This pipe lines the hollow roll joint of a robot's forearm and leads the scanner's 8 mm cable into a plastic conduit. It turns with the forearm at up to 400°/s. Measure z forward from the outer face of the elbow's rear cover.

A steel sleeve with a 54 mm bore runs from z = 28.2 to 74.2. It has three M4 threads at 33 mm radius, at 150°, 225° and 300°. Between z = 5 and 28.2 sits a cable hub with a 56.4 mm bore, which the pipe must hold against the sleeve. A lip seal for an 80 mm shaft runs at z = 0 to 5, to IP54. The conduit, 50 mm outside and 46 mm inside, starts at z = 105 and has to be held there.

Motor leads lie round the pipe beyond the sleeve, inside a 70 mm bore. Pipe and conduit must draw out to the rear together. 300 a year.

One turned piece does four jobs: seal track, clamp, liner and conduit socket. I choose 6061-T6, because the load is only cable drag, and hard-anodise it 25 µm so that the seal does not wear the flange.

The flange is 80 mm across and 5 mm thick, with three 4.5 mm holes for long screws through the hub. A 56 mm neck passes the hub and stops on the sleeve's face, so the depth is set metal to metal. From there the outside is 53.96 mm, a sliding fit in the sleeve, and then 53.4 mm. Nothing ahead of the neck is wider than the sleeve's bore, so the pipe pulls straight out.

The bore is 50 mm with a chamfered mouth, and tapers to the conduit's 46 mm so that the cable meets no step. The conduit is bonded into a 25 mm deep socket of 50.2 mm, with a 1.6 mm wall round it.

CAD program (CadQuery, mm):

```python
"""J4 pipe."""

import math
import cadquery as cq

LEAD = 0.5  # lead-in chamfers
SLIP = 0.04  # off the diameter of a pilot or spigot
THIN_GASKET_GAP = 1.2
CLEAR = {4: 4.5}


def polar(r, angle):
    return r * math.cos(math.radians(angle)), r * math.sin(math.radians(angle))


HEAD_REAR = 78
J4_SEAL_X = 100

CABLE_BORE, PIPE_SEAT, PIPE_NECK, REAR_COVER_THICK = 50, 54, 56, 5
PIPE_REAR = HEAD_REAR - THIN_GASKET_GAP - REAR_COVER_THICK
REEL_D = 80
REEL_BOLTS = [polar(33, angle) for angle in (150, 225, 300)]
PIPE_LONG = 130
CONDUIT_D = 50
CONDUIT_BORE = 46
CONDUIT_SEAT = 105

J4_PIPE = [
    (CABLE_BORE / 2, 2),
    (CABLE_BORE / 2 + 2, 0),
    (REEL_D / 2 - LEAD, 0),
    (REEL_D / 2, LEAD),
    (REEL_D / 2, REAR_COVER_THICK - 0.3),
    (REEL_D / 2 - 0.3, REAR_COVER_THICK),
    (PIPE_NECK / 2, REAR_COVER_THICK),
    (PIPE_NECK / 2, J4_SEAL_X - PIPE_REAR),
    ((PIPE_SEAT - SLIP) / 2, J4_SEAL_X - PIPE_REAR),
    ((PIPE_SEAT - SLIP) / 2, 72),
    (26.7, 74),
    (26.7, PIPE_LONG - LEAD),
    (26.7 - LEAD, PIPE_LONG),
    (CONDUIT_D / 2 + 0.1 + LEAD, PIPE_LONG),
    (CONDUIT_D / 2 + 0.1, PIPE_LONG - LEAD),
    (CONDUIT_D / 2 + 0.1, CONDUIT_SEAT),
    (CONDUIT_BORE / 2, CONDUIT_SEAT),
    (CONDUIT_BORE / 2, CONDUIT_SEAT - 5),
    (CABLE_BORE / 2, CONDUIT_SEAT - 20),
]

pipe = cq.Workplane("XZ").polyline(J4_PIPE).close().revolve(360, (0, 0, 0), (0, 1, 0))
bolt_holes = cq.Workplane("XY").pushPoints(REEL_BOLTS).circle(CLEAR[4] / 2).extrude(REAR_COVER_THICK)

result = pipe.cut(bolt_holes)
```
